In a robot's elbow joint, the encoder that reads the output sits at the back, but the output is at the front. One part must carry the angle through the hollow motor and also keep the harness off the rotor.

All distances are from the output flange's outer face.

- Flange: bore Ø26, free for a seat from 2 to 12 mm.
- Nylon cable bush, bore Ø20: its collar lies in the flange's bore from 1 to 2 mm, and the part's front end must shut it in.
- Rotor: bore Ø27 from 12.5 to 140 mm, turning at up to 3,025 rpm.
- Encoder ring: bore Ø25.032, to slip on a Ø25.012 journal, from 142.5 to 149 mm, held by its own set screw.
- Ball bearing 25 × 32 × 4: from 149 to 153 mm.

Keep a clear way of 18 mm, because the larger joints share this bore and their harness plugs need it. The harness twists by a full turn each way. The part carries no drive torque, only the friction of that bearing. It must not slip in the flange, because any slip is read as an arm angle. One per arm, 600 arms a year.

Between an 18 mm way and a Ø27 rotor there is room for a plain tube, so I turn one of 26 × 20 from thicker 6061 stock. Its wall is 3 mm, and it clears the rotor by 0.5 mm all round. The seats at both ends are ground.

It is 151 mm long, from 2 to 153 mm. The front seat is Ø26.035 over 10 mm and is pressed into the flange. A press fit has no play, and with only bearing friction to resist it needs no key.

At 142.5 mm the tube steps down to Ø25.012. The 0.5 mm shoulder sets the encoder ring's height, and the same journal runs on to take the bearing. That bearing holds the far end central, so the encoder ring does not wobble over its reader. The tube's ends are chamfered on the outside to start both fits.

The model, in FreeCAD:

```python
"""Medium cable tube."""

import FreeCAD as App
import Part
from FreeCAD import Vector

PRESS = 0.012  # bearing journals, k5
TUBE_PRESS = 0.035  # the cable tube in its flange
TUBE_BEARING_W = 4
ENCODER_H = 5.5
ENCODER_GAP = 0.5
READER_T = 1.5
ROTOR_SEAL_W = 4  # the lip seal on the rotor's end

# What stands behind the motor
tube = (26, 20)  # cable tube: outside, bore
tube_bearing = (25, 32)  # bore, outside
wall = 8
brake = (86, 20, 76)  # diameter, height, screw circle
posts = ((35, 8, 8), (12, 15, 7))  # under the heat plate and over the board: length, stud, across flats

# The joint. Its origin is where the branch's axis (+x) meets the joint's; the cover is at +z, the output at -z.
face = 96  # from the origin to the output flange's face
spline = (110, 15, 100)  # circular spline: outside, thickness, screw circle
cross_roller = (24, 117, 132)  # width, track diameter, outer screw circle
brim = 4
recess = 9.5
web = 6.5
flange_t = 4
stator = (115, 74, 25, 7)  # outside, bore, stack, end turns

z_spline = -face + recess + web
z_roller = z_spline + spline[1]
z_brim = z_roller + cross_roller[0]
z_lid = z_brim + brim
z_carrier = z_lid + flange_t
z_seal = z_spline - ROTOR_SEAL_W
z_stack = z_carrier + 2 + stator[3]
z_floor = z_stack + stator[2] + stator[3] + 2
z_back = z_floor + wall
z_motor_ring = z_back + brake[1] + ENCODER_GAP
z_output_ring = z_motor_ring + ENCODER_H + READER_T + 2 * ENCODER_GAP
z_heat_plate = z_back + posts[0][0]

BUSH_LIP, BUSH_WALL = 1, 1  # keeps the harness off the edge of the output flange


def section(points):
    """Half the section of a round piece, from (diameter, z); a third number chamfers that corner."""
    corners = [Vector(p[0] / 2, 0, p[1]) for p in points]
    outline = []
    for i, corner in enumerate(corners):
        if len(points[i]) == 3:
            size = points[i][2]
            before = corners[i - 1] - corner
            after = corners[(i + 1) % len(corners)] - corner
            outline.append(corner + before * (size / before.Length))
            outline.append(corner + after * (size / after.Length))
        else:
            outline.append(corner)
    return Part.Face(Part.makePolygon(outline + outline[:1]))


z_tube = -face + BUSH_LIP + BUSH_WALL


def cable_tube_outline():
    """It guards the harness from the rotor, and brings the output's angle back to the encoder, beside which it has a bearing."""
    (outside, bore), end = tube, z_heat_plate + TUBE_BEARING_W
    seat, journal = outside + TUBE_PRESS, tube_bearing[0] + PRESS
    return [(bore, z_tube), (seat, z_tube, 0.3), (seat, z_seal), (outside, z_seal + 1), (outside, z_output_ring), (journal, z_output_ring), (journal, end, 0.3), (bore, end, 0.3)]


points = cable_tube_outline()

result = section(points).revolve(Vector(0, 0, 0), Vector(0, 0, 1), 360)
Part.show(result)
```
